Two folding propeller blades need a carrier on top of a drone's motor. Datum: the rotor's axis at the motor's top face. A 7.97 mm pilot stands 3 mm above that face, with M3 threads round it at ±7.5, ±7.5.

The blades pivot 29 mm either side of the axis. Each root is 10 mm thick with an 8 mm bore and a heel of 10.5 mm radius, from which flat flanks flare by 11.3 degrees. It needs 1.5 mm below for a washer and O-ring, up to 18 mm across, and 0.5 mm above for a washer. Each blade swings 93.5 degrees either way from straight out and must stop there.

A separate bridge on top has 8 mm H7 pockets, 2 mm deep, over the pivots and 4.5 mm screw holes 14 mm from the axis, and it takes at least a quarter of the blades' pull. At 6,200 rpm each blade pulls with 2,700 N. Outdoors. 1,200 a year.

The blades' pull on their pivots decides the material. It acts 6.5 mm above the plate. Unsupported, an 8 mm post would see 2,700 x 6.5 / 50 = 350 MPa at its root, too much for something loaded on every flight. With a quarter of the pull held by the bridge it is about 180 MPa, which suits 7075-T6.

Posts and plate are milled from one solid piece, so no pressed joint can work loose. The posts are 7.98 mm, made to h7 to fit the bridge's pockets closely, and enter them by 1.8 mm. Their roots have 1 mm fillets.

Two 8 mm pillars, 14 mm from the axis, end level with the top washers. They carry the bridge on M4 threads and also stop the blades' shoulders at each end of the swing. The plate is 4 mm thick and 18 mm wide under the washers, and widens to a 30 mm disc round the pilot and its four screws.

The part in FreeCAD (millimetres):

```python
"""Blade holder."""

import math
import FreeCAD as App
import Part
from FreeCAD import Vector

PITCH = {2: 0.4, 2.5: 0.45, 3: 0.5, 4: 0.7, 5: 0.8, 6: 1, 10: 1, 16: 1.5}  # M10 and M16 are fine threads
CLEAR = {2.5: 2.9, 3: 3.4, 4: 4.5}


def corners(x, y):
    return [(x, y), (-x, y), (-x, -y), (x, -y)]


def drill(shape, holes):
    """Cuts the holes; under a blind thread the core hole runs on."""
    def bit(at, d, depth):
        return Part.makeCylinder(d / 2, depth + 0.01, at - Vector(0, 0, depth))

    bits = []
    for at, d, depth, kind in holes:
        bits.append(bit(at, d, depth))
        if kind == "blind tap":
            bits.append(bit(at, d - PITCH[d], depth + 2 * PITCH[d]))
    return shape.cut(bits)


def down(points, top, d, depth, kind="drill"):
    return [(Vector(x, y, top), d, depth, kind) for x, y in points]


BLADE_PIVOT = 29
ROOT_T = 10
POST_D = 8
PILLAR_AT, PILLAR_D = 14, 8
HOLDER_SCREWS = corners(7.5, 7.5)
PILOT_D = 8
HOLDER_T = 4
BLADE_WASHER = 0.5
POST_ENTRY = 1.8
BLADE_RING_GAP = 1.5
BLADE_SEAT = (18, 13.5, 1)
POST_PLAY, POST_FILLET = 0.02, 1  # the posts fit closely in the bridge, which takes its share of the blades' pull
PILLAR_TOP = HOLDER_T + BLADE_RING_GAP + ROOT_T + BLADE_WASHER
HOLDER_HOLES = [*down(HOLDER_SCREWS, HOLDER_T, CLEAR[3], HOLDER_T), *down([(0, 0)], HOLDER_T, PILOT_D, HOLDER_T, "ream"),
                *down([(-PILLAR_AT, 0), (PILLAR_AT, 0)], PILLAR_TOP, 4, 9.5, "blind tap")]


def make_plan():
    """A slot and a disc, with the corners between them rounded."""
    half, disc_r, corner_r = BLADE_SEAT[0] / 2, 15, 6
    # centre of the rounding, which touches the slot's side and the disc
    cy = half + corner_r
    cx = math.sqrt((disc_r + corner_r) ** 2 - cy ** 2)
    disc_x, disc_y = (c * disc_r / (disc_r + corner_r) for c in (cx, cy))
    angle = (math.atan2(-cy, -cx) - math.pi / 2) / 2
    mid_x, mid_y = cx + corner_r * math.cos(angle), cy + corner_r * math.sin(angle)

    edges = []
    for side in (1, -1):
        # half of the outline, counterclockwise from the slot's end
        points = [Vector(side * x, side * y, 0) for x, y in [
            (BLADE_PIVOT, -half), (BLADE_PIVOT + half, 0), (BLADE_PIVOT, half),
            (cx, half), (mid_x, mid_y), (disc_x, disc_y),
            (0, disc_r),
            (-disc_x, disc_y), (-mid_x, mid_y), (-cx, half),
            (-BLADE_PIVOT, half)]]
        edges += [
            Part.Arc(points[0], points[1], points[2]).toShape(),
            Part.LineSegment(points[2], points[3]).toShape(),
            Part.Arc(points[3], points[4], points[5]).toShape(),
            Part.Arc(points[5], points[6], points[7]).toShape(),
            Part.Arc(points[7], points[8], points[9]).toShape(),
            Part.LineSegment(points[9], points[10]).toShape(),
        ]
    return Part.Face(Part.Wire(edges))


def make_blade_holder():
    holder = make_plan().extrude(Vector(0, 0, HOLDER_T))
    rods = []
    for side in (-1, 1):
        rods.append(Part.makeCylinder(PILLAR_D / 2, PILLAR_TOP, Vector(side * PILLAR_AT, 0, 0)))
        rods.append(Part.makeCylinder((POST_D - POST_PLAY) / 2, PILLAR_TOP + POST_ENTRY, Vector(side * BLADE_PIVOT, 0, 0)))
    holder = holder.multiFuse(rods).removeSplitter()
    # the roots of the pillars and posts are the only full circles on the plate's top
    roots = [e for e in holder.Edges if e.isClosed() and abs(e.CenterOfMass.z - HOLDER_T) < 1e-4
             and e.BoundBox.ZLength < 0.01]
    holder = holder.makeFillet(POST_FILLET, roots)
    return drill(holder, HOLDER_HOLES)


result = make_blade_holder()
Part.show(result)
```
